Ten a year are needed of an axle that carries a free-running hub on a mine vehicle: four for wheels and one for a cable reel on each. From the mounting face, a steel plate with a 23 mm pilot hole and four M8 threads on a 32 mm square lies behind; two 6205 bearings (25 × 52 × 15) start 48 and 92 mm out, with a spacer between their inner rings, and a 10 mm high M20 × 1.5 lock nut follows. A brake housing with a 31.2 mm bore is clamped by the same four screws, with its back 12 mm out. The tyre's middle is 72 mm out and its radius 165 mm; it brings 1.2 kN upright and 500 N sideways. The reel's axle must pass a 4 mm cable and hold a 12 mm slip-ring stem at its tip. Mud and water are usual.

Bearing seat, shoulder and thread must run true to each other, so I turn the axle from 304 bar and cut those three in one chucking. The stainless steel needs no coating on the seat.

A 62 mm flange, 12 mm thick, takes the four screws, and a pilot 5 mm long centres it. A 31 mm collar fills the brake's bore and ends 48 mm out as the first bearing's shoulder. The seat is 24.99 mm; beyond it come a relief groove and the M20 thread.

The weakest section is at that shoulder. The upright load gives 1,200 × 24 mm and the side load 500 × 165 mm, together 111 N m. On 1,450 mm³ that is 77 MPa, against a yield of 210.

The 12 mm bore takes the cable and the slip ring's stem. All five are alike, so the shop has one setup. The bore widens to 18 mm inside the collar, where there is metal to spare.

The part in CadQuery (millimetres):

```python
"""Stub axle."""

import math
import cadquery as cq


def tan(degrees):
    return math.tan(math.radians(degrees))


CLEAR = {3: 3.4, 4: 4.5, 5: 5.5, 6: 6.6, 8: 9, 10: 11, 12: 12.5, 16: 16.5, 32: 32.5, 45: 45.5}
BUSH_D = 23
STUB_SCREWS = 32  # square of four M8
STUB_FLANGE_D, STUB_FLANGE_T, STUB_PILOT, STUB_COLLAR_D, STUB_BORE = 62, 12, 5, 31, 12
STUB_WIDE_BORE, STUB_WIDE_END = 18, 40
STUB_THREAD, STUB_END, STUB_RELIEF_D, STUB_RELIEF = 20, 120, 17.6, (103, 106)
BEARING_BORE = 25
BEARING_Z = (48, 92)
STUB_SEAT = BEARING_BORE - 0.01


def stub_outlines():
    """The pilot and the spindle, each from its end to the flange's rim."""
    pilot, seat_end = BUSH_D - 0.05, STUB_RELIEF[0]
    return ([(pilot - 1, -STUB_PILOT), (pilot, 0.5 - STUB_PILOT), (pilot, 0), (STUB_FLANGE_D, 0)],
            [(STUB_THREAD - 2, STUB_END), (STUB_THREAD, STUB_END - 1),
             (STUB_THREAD, STUB_RELIEF[1]), (STUB_RELIEF_D, STUB_RELIEF[1]), (STUB_RELIEF_D, seat_end),
             (STUB_SEAT - 1, seat_end), (STUB_SEAT, seat_end - 0.5),
             (STUB_SEAT, BEARING_Z[0]), (STUB_COLLAR_D, BEARING_Z[0]),
             (STUB_COLLAR_D, STUB_FLANGE_T), (STUB_FLANGE_D, STUB_FLANGE_T)])


pilot, spindle = stub_outlines()

# The wide bore ends in the drill's point, which runs into the narrow bore
point_end = STUB_WIDE_END + (STUB_WIDE_BORE - STUB_BORE) / 2 / tan(59)
bore = [(STUB_BORE, STUB_END), (STUB_BORE, point_end),
        (STUB_WIDE_BORE, STUB_WIDE_END), (STUB_WIDE_BORE, -STUB_PILOT)]
outline = [*pilot, *spindle[::-1], *bore]

result = (
    cq.Workplane("XZ")
    .polyline([(d / 2, z) for d, z in outline])
    .close()
    .revolve(360, (0, 0), (0, 1))
    .copyWorkplane(cq.Workplane("XY"))
    .rarray(STUB_SCREWS, STUB_SCREWS, 2, 2)
    .circle(CLEAR[8] / 2)
    .cutBlind(STUB_FLANGE_T)
)
```
